The torso cover of a reception robot is two ABS half shells, front and back, that meet in a 0.4 mm seam down each side. This part runs along one edge of one half, and with its partner on the other half keeps the seam flush, even when someone leans on one half with 90 N; the halves must still pull apart for service. The outer skin at the seam lies 128 mm from the robot's centre at 725 mm height, 131 at 770, 110 at 855, 73 at 950, 107 at 1,035 and 130 at 1,090, and the shell is 3 mm thick. A frame tube inside has its outer face 50 mm from centre. Each robot takes four, so 600 a year.

A formed shell's edge is too thin and too variable to locate anything, so the seam gets a flat rib on each side, joined by pins. I have it CNC-routed from 5 mm ABS sheet, since a laser would melt the edge and give off toxic fumes, hydrogen cyanide among them. It follows the shell's curve exactly, needs no tool of its own, and bonds to the shell with solvent cement.

The rib runs from about 677 to 1,078 mm height. Its outer edge stays 0.25 mm behind the shell, a gap for the cement. It is 12 mm wide, which at the waist still leaves nearly 8 mm to the frame tube.

Three 4.2 mm holes on the middle line, at about 702, 875 and 1,054 mm, take 4 mm pins, which are glued in the rear rib and slide out of the front one when the halves part. If one pin took the whole 90 N, the ABS would see 90 / (4 × 5) = 4.5 MPa. The ribs are cemented with the halves closed on their pins, so each pair sets its own seam.

CAD program (FreeCAD, mm):

```python
"""Torso rib, drawn lying flat: x is the distance from the robot's centre, y the height, and z the rib's thickness."""

import math
import FreeCAD as App
import Part
from FreeCAD import Vector

WALL = 3
RIB_T = 5
RIB_W = 12
RIB_GAP = 0.25
SEAM_PIN_HOLE = 4.2
BODY_ROWS = [(200, 262, 262, 262, 2), (255, 240, 240, 240, 2), (290, 221, 221, 221, 2), (362, 178, 178, 178, 2), (432, 140, 140, 140, 2),
             (505, 117, 117, 117, 2), (560, 109, 109, 109, 2), (614, 109, 106, 113, 2), (666, 116, 104, 127, 2), (725, 128, 103, 145, 2),
             (770, 131, 102, 150, 2), (810, 126, 99, 141, 2), (855, 110, 93, 116, 2.1), (900, 87, 84, 74, 2.2), (950, 73, 80, 51, 2.3),
             (990, 84, 86, 54, 2.3), (1035, 107, 100, 66, 2.3), (1090, 130, 115, 78, 2.4), (1130, 141, 119, 81, 2.4), (1165, 146, 117, 77, 2.4),
             (1189, 138, 106, 68, 2.4), (1206, 114, 85, 56, 2.3), (1217, 74, 55, 43, 2.1), (1222, 24, 22, 22, 2)]
TORSO_RIB = (676, 1072, (700, 880, 1050))


def sin(angle):
    return math.sin(math.radians(angle))


def cos(angle):
    return math.cos(math.radians(angle))


def smoothed(rows, step):
    """Rows at even steps, on curves that pass through the given ones and never overshoot them."""
    spans = [math.hypot(b[0] - a[0], max(abs(v - u) for u, v in zip(a[1:4], b[1:4]))) for a, b in zip(rows, rows[1:])]
    rates = [[(v - u) / h for u, v in zip(a, b)] for a, b, h in zip(rows, rows[1:], spans)]
    slopes = [rates[0], *([2 * p * q / (p + q) if p * q > 0 else 0 for p, q in zip(a, b)] for a, b in zip(rates, rates[1:])), rates[-1]]
    out, count = [], round(sum(spans) / step)
    for i in range(count + 1):
        s, k = i * sum(spans) / count, 0
        while k < len(spans) - 1 and s > spans[k]:
            s, k = s - spans[k], k + 1
        t, h = s / spans[k], spans[k]
        out.append([(1 + 2 * t) * (1 - t) ** 2 * a + t * (1 - t) ** 2 * h * p + t * t * (3 - 2 * t) * b + t * t * (t - 1) * h * q
                    for a, b, p, q in zip(rows[k], rows[k + 1], slopes[k], slopes[k + 1])])
    return out


def spot(row, turn):
    """The point of a section at that turn: 0 is +x, -90 the front, 90 the back."""
    z, half, front, back, n = row
    r = (abs(cos(turn)) ** n + abs(sin(turn)) ** n) ** (-1 / n)
    return Vector(half * r * cos(turn), (back if sin(turn) > 0 else front) * r * sin(turn), z)


def outward(rows, k, turn):
    rise = spot(rows[min(k + 1, len(rows) - 1)], turn) - spot(rows[max(k - 1, 0)], turn)
    return (spot(rows[k], turn + 0.1) - spot(rows[k], turn - 0.1)).cross(rise).normalize()


def on_body(z, turn):
    """The point of the skirt or torso there, and its outward normal."""
    fine = smoothed(BODY_ROWS, 1)
    k = next(i for i, row in enumerate(fine) if row[0] > z)
    a, b = spot(fine[k - 1], turn), spot(fine[k], turn)
    return a + (b - a) * ((z - a.z) / (b.z - a.z)), outward(fine, k, turn)


def arcs(points):
    """A chain of arcs through an odd number of points, straight where three lie in line."""
    chain = []
    for k in range(0, len(points) - 1, 2):
        a, b, c = [Vector(x, y, 0) for x, y in points[k:k + 3]]
        if (b - a).cross((c - a).normalize()).Length < 0.02:
            chain.append(Part.LineSegment(a, c).toShape())
        else:
            chain.append(Part.Arc(a, b, c).toShape())
    return chain


def behind_seam(z, depth):
    """The point (x, z) that lies so far behind the shells at their left side seam."""
    origin, normal = on_body(z, 0)
    point = origin - normal * (WALL + depth)
    return point.x, point.z


def rib_pins(rib):
    return [behind_seam(z, RIB_GAP + RIB_W / 2) for z in rib[2]]


rib = TORSO_RIB

low, high, _ = rib
count = 2 * round((high - low) / 30)
edges = [[behind_seam(low + (high - low) * k / count, depth) for k in range(count + 1)] for depth in (RIB_GAP, RIB_GAP + RIB_W)]
bottom, top = [Part.LineSegment(Vector(*edges[0][k], 0), Vector(*edges[1][k], 0)).toShape() for k in (0, -1)]
profile = Part.Face(Part.Wire([*arcs(edges[0]), top, *arcs(edges[1][::-1]), bottom]))
part = profile.extrude(Vector(0, 0, RIB_T))
for x, y in rib_pins(rib):
    part = part.cut(Part.makeCylinder(SEAM_PIN_HOLE / 2, RIB_T, Vector(x, y, 0)))

result = part
Part.show(result)
```
